- A shelf for a drone's battery, slung below the frame.
- Origin in the middle; x to the side, y aft.
- Hung from four hangers at (±77.5, ±120), each with two M3 screws 9.5 mm to either side of it along x.
- Battery: 2.5 kg, 90 mm wide, 190 to 220 mm long, held by 25 mm straps and between two cross bars, each 8 mm wide. The bars stand on M3 posts at x = ±24. The front posts are at y = -128; the rear pair must suit every length.
- Camera rails run fore and aft above, at x = ±77.5. The camera's hooks come up past this part to reach them.
- When the drone is folded, eight 25 mm tubes pass this level on a 163 mm radius, at 22.5 degrees and every 45 on.
- Landing: 3 g. The shop doesn't work composites.
- 1,000 a year.

At 1,000 a year a flat shelf needs no tool: it is drilled and routed from 1.6 mm 7075-T6 sheet.

The hangers and the front stop set its size, 190 x 275 mm. Four of the folded tubes, at (±62, ±150), would then almost touch its ends, so round notches keep the plate 9 mm away from them. The other four pass outside its long sides.

Each long side has two more notches, in to x = 68, which open the way to the rails for the camera's hooks. Full width remains at the hangers and in the middle.

Slots of 28 x 5 mm at (±50, ±55) take the straps, just outside the battery's 90 mm. The rear stop's holes are slots with 30 mm of travel, for packs from 190 to 220 mm.

At 3 g the battery weighs 74 N, and the hangers are 240 mm apart. The shortest pack, 190 mm long against the front stop, bends the plate most. Where strap slots and side notches meet, 126 mm of width remain, and the stress is about 42 MPa.

CAD program (build123d, mm):

```python
"""Battery plate."""

import math
from build123d import *

CLEAR_M3 = 3.4
TUBE_D = 25
LEG_TUBE_L = 425
SPLAY = 13
PIVOT_DOWN = 17
BUFFER_RING_D = 28
TEE_SEAT = 15
SOCKET_SEAT = 31  # from a leg's pivot to the end of its tube
LEG_L = SOCKET_SEAT + LEG_TUBE_L + TEE_SEAT
PIVOT_Z = BUFFER_RING_D / 2 + LEG_L * math.cos(math.radians(SPLAY))
ARMS = 8
PLATE_D = 335
ARM_AT = [-112.5 + k * 360 / ARMS for k in range(ARMS)]
LOWER_T = 2
BOARD_T = 2
LOWER_Z = PIVOT_Z + PIVOT_DOWN
BOARD_Z = LOWER_Z + LOWER_T
DECK_Z = BOARD_Z + BOARD_T
RIM_CORNER = 4
FOLD = 101
PIN_UP, FACE = 6, 3.5  # an arm's pivot: above the frame's deck, and in from the frame's rim
HINGE_R = PLATE_D / 2 - FACE
AXIS = 20.5  # from an arm's pivot up to its tube's axis, with the arm level
TRAY_W, TRAY_L, TRAY_T = 190, 275, 1.6
RAIL_SPAN = 155
HANGER_H = 102
HANGER_Y = 120
HANGER_SCREW = 9.5
TRAY_Z = LOWER_Z - HANGER_H - TRAY_T
TRAY_WAIST, TRAY_LOBE = 68, 16  # a gimbal's hooks hang from the rails through the notches
TRAY_RELIEF = 9  # the plate's ends keep so far off the folded arms' tubes
FOLDED_R = HINGE_R + (AXIS + (DECK_Z + PIN_UP - TRAY_Z) * math.cos(math.radians(FOLD))) / math.sin(math.radians(FOLD))  # where those tubes pass the plate
STRAP_X, STRAP_Y, STRAP_SLOT = 50, 55, (5, 28)
STOP_X = 24
STOP_Y = (-128, 82)
BAR_W = 8
BATTERY_L = (190, 220)  # the rear bar slides in slots to any of these lengths
STOP_SLOT_Y, STOP_SLOT_L = STOP_Y[0] + BAR_W + sum(BATTERY_L) / 2, BATTERY_L[1] - BATTERY_L[0]
TRAY_HOLE_Y, TRAY_HOLE = -62, 5
HANGERS = [(i * RAIL_SPAN / 2, j * HANGER_Y) for i in (-1, 1) for j in (-1, 1)]
HANGER_HOLES = [(x + side * HANGER_SCREW, y) for x, y in HANGERS for side in (-1, 1)]
STOPS = [(i * STOP_X, y) for i in (-1, 1) for y in STOP_Y]


def outline(corners):
    """A face through (u, v, radius) corners."""
    turn = sum(a[0] * b[1] - b[0] * a[1] for a, b in zip(corners, corners[1:] + corners[:1]))
    with BuildSketch() as face:
        Polygon(*[c[:2] for c in (corners if turn > 0 else corners[::-1])], align=None)
        for u, v, radius in corners:
            if radius:
                fillet(face.vertices().sort_by_distance((u, v, 0))[0], radius)
    return face.sketch


def both(half):
    """Half an outline, closed by its mirror image in the u axis."""
    return half + [(u, -v, radius) for u, v, radius in reversed(half)]


wide, end, step = TRAY_W / 2, TRAY_L / 2, TRAY_W / 2 - TRAY_WAIST
quarter = [(wide, end, 4), (wide, HANGER_Y - TRAY_LOBE, 4), (TRAY_WAIST, HANGER_Y - TRAY_LOBE - step, 4), (TRAY_WAIST, TRAY_LOBE + step, 4), (wide, TRAY_LOBE, 4)]
side = both(quarter)
with BuildPart() as plate:
    with BuildSketch():
        add(outline(side + [(-x, -y, r) for x, y, r in side]))
        with PolarLocations(FOLDED_R, ARMS, ARM_AT[0]):
            Circle(TUBE_D / 2 + TRAY_RELIEF, mode=Mode.SUBTRACT)
        fillet([corner for corner in vertices() if math.isclose(abs(corner.Y), end) and abs(corner.X) < wide - 2 * RIM_CORNER], RIM_CORNER)
        with GridLocations(2 * STRAP_X, 2 * STRAP_Y, 2, 2):
            SlotOverall(STRAP_SLOT[1], STRAP_SLOT[0], rotation=90, mode=Mode.SUBTRACT)  # for 25 wide battery straps
        with Locations(*HANGER_HOLES, *STOPS[::2]):
            Circle(CLEAR_M3 / 2, mode=Mode.SUBTRACT)
        with Locations((-STOP_X, STOP_SLOT_Y), (STOP_X, STOP_SLOT_Y)):
            SlotCenterToCenter(STOP_SLOT_L, CLEAR_M3, rotation=90, mode=Mode.SUBTRACT)
        with Locations((0, TRAY_HOLE_Y)):
            Circle(TRAY_HOLE / 2, mode=Mode.SUBTRACT)
    extrude(amount=TRAY_T)

result = plate.part
```
